A foamed sheet-metal box in our thermal shock tester has one open side, and this part closes it before the foam is poured. The box measures 425 mm wide and 294.5 mm high outside and stands on the cabinet's 2.5 mm base.

Measure from the open side's lower front corner. M4 threads lie 10 mm behind the opening: on top at 25, 212.5 and 400 mm rearward; in the front wall 117.5 and 262.5 mm up; in the rear wall 117.5 and 217.5 mm up. The lower edge can't be reached with a screwdriver. Instead the base has three slots, 22 × 2.5 mm, centred 72.5, 212.5 and 352.5 mm rearward, just in front of the opening.

A partition ends 4 mm in front of the opening. Pipes leave through notches in the rear wall; the nearest pipe surface is 22.8 mm behind the opening. The part is lowered from above. Room air outside, cold foam inside; 120 a year. Seams and notches are taped before the foam is poured.

Only three edges can take screws, so the fourth is held by shape. Three 20 mm wide tabs on the lower edge drop into the base slots as the lid comes down, and keep that edge from being pushed out by the foam.

The lid is 1.2 mm galvanised steel, laser cut and bent along three edges. Its lips reach 18 mm over the box's front, rear and top, which puts the M4 screws through two overlapping sheets. On the rear wall the lip also covers the open ends of the pipe notches, and stops 22.8 - 18 = 4.8 mm short of the nearest pipe.

The side lips have 0.1 mm of play each, so the lid slides down over the box without a loose seam. Its outer face stands 2.4 mm in front of the opening and leaves 1.6 mm to the partition.

The tabs are 3 mm long: they cross the 0.5 mm gap under the lid and end flush with the base's underside, so nothing sticks out below.

CAD program (build123d, mm):

```python
"""Cold box lid, in the cabinet's coordinates: x rearward, y into the box, z up; the open side's lower front corner lies at (55, 72, 17.5)."""

from build123d import *

X = Vector(1, 0, 0)
Z = Vector(0, 0, 1)
DOWN = (Align.CENTER, Align.CENTER, Align.MAX)
BOTH = (-1, 1)
CLEAR = {3: 3.4, 4: 4.5, 5: 5.5, 6: 6.6}


def four(x, y):
    return [(i * x, j * y) for i in BOTH for j in BOTH]


def at(point, axis=Z, x_dir=None):
    return Plane(point, x_dir=x_dir, z_dir=axis).location


PANEL_T = 4
DEPTH = 590
HEIGHT = 330
FOOT_H = 15
BASE_T, THICK, THIN = 2.5, 2, 1.2  # steel sheet
FLOOR = FOOT_H + BASE_T
MID = FOOT_H + HEIGHT / 2
BACK = DEPTH - THICK
COVER_L = BACK - 0.4  # length of the cabinet's cover, not of this lid
FRONT_SCREWS = [(-PANEL_T, y, MID + z) for y, z in four(200, HEIGHT / 2 - 18)]
PANEL_STUDS = [(-PANEL_T, y, 31) for y in (-150, 150)]
BOX_X, BOX_Y, BOX_TOP, BOX_LIP = (55, 480), (72, 208), 312, 18
LID_Y, LID_TABS, TAB_W = BOX_Y[0] - 2 * THIN, [sum(BOX_X) / 2 + i * 140 for i in (-1, 0, 1)], 20
FIN_T = 0.2
FIN_PITCH = 2.5
FINS = 80
PACK_L = (FINS - 1) * FIN_PITCH + FIN_T
PACK_Y = -34
PACK_Z = 217
DUCT_L = 66
FAN_X = BACK - DUCT_L - THIN
WALL_X = 205
RAIL_Y = 62
RAIL_L = 250
RAIL_Z = (248, 100)
BOLTED = {
    "box": ([(x, y, FOOT_H) for x in (BOX_X[0] + 25, BOX_X[1] - 25) for y in (BOX_Y[0] + 20, BOX_Y[1] - 25)], -Z, BASE_T + THIN),
    "wall": ([(WALL_X + 14, y, FOOT_H) for y in (-190, -125, -25)], -Z, BASE_T + THICK),
    "rails": ([(WALL_X - 1, y, z) for z in RAIL_Z for y in (RAIL_Y - 25, RAIL_Y - RAIL_L + 25)], -X, 1 + THICK),
    "lid": ([(x, BOX_Y[0] + 10, BOX_TOP + THIN) for x in (BOX_X[0] + 25, sum(BOX_X) / 2, BOX_X[1] - 25)], Z, 2 * THIN),
    **{key: ([(x + s * (THIN + 0.1), BOX_Y[0] + 10, z) for z in (135, upper)], X * s, 2 * THIN + 0.1) for key, x, s, upper in zip(("lid front", "lid rear"), BOX_X, BOTH, (280, 235))},
    "shroud": ([(FAN_X, PACK_Y + y, PACK_Z + z) for y, z in four(PACK_L / 2 + 12, 105)], -X, 2 * THIN),
    "duct": ([(DEPTH, PACK_Y + y, PACK_Z + z) for y, z in four(PACK_L / 2 + 12, 105)], X, THICK + THIN),
    "rear": ([(DEPTH, y, z) for _, y, z in PANEL_STUDS], X, BASE_T + THICK),
    "cover": ([(DEPTH, y, z) for _, y, z in FRONT_SCREWS], X, DEPTH - COVER_L + THIN),
}


def pierce(points, axis, d, reach=6):
    with Locations(*[at(p, axis) for p in points]):
        Cylinder(d / 2, 2 * reach, mode=Mode.SUBTRACT)


def fold(plane, t, corners, start, end):
    """Sheet bent at a radius of t; the corners lie on its outside and run counterclockwise."""
    with BuildSketch(plane.offset(start)) as section:
        with BuildLine():
            Polyline(corners)
            offset(amount=t, side=Side.LEFT)
        make_face()
        for corner in corners[1:-1]:
            fillet(section.vertices().sort_by_distance(corner)[1], t)
            fillet(section.vertices().sort_by_distance(corner)[0], 2 * t)
    extrude(section.sketch, amount=end - start, dir=plane.z_dir)


front, rear, face, lip = BOX_X[0] - THIN - 0.1, BOX_X[1] + THIN + 0.1, LID_Y, BOX_Y[0] + BOX_LIP
with BuildPart() as lid:
    fold(Plane.XY, THIN, [(front, lip), (front, face), (rear, face), (rear, lip)], FLOOR + 0.5, BOX_TOP - 2)
    fold(Plane.YZ, THIN, [(lip, BOX_TOP + THIN), (face, BOX_TOP + THIN), (face, FLOOR + 0.5)], BOX_X[0] + 2, BOX_X[1] - 2)
    with Locations(*[(x, face + THIN / 2, FLOOR + 0.5) for x in LID_TABS]):  # they drop into slots in the base
        Box(TAB_W, THIN, BASE_T + 0.5, align=DOWN)
    pierce(BOLTED["lid"][0], Z, CLEAR[4])
    pierce(BOLTED["lid front"][0] + BOLTED["lid rear"][0], X, CLEAR[4])

result = lid.part
```
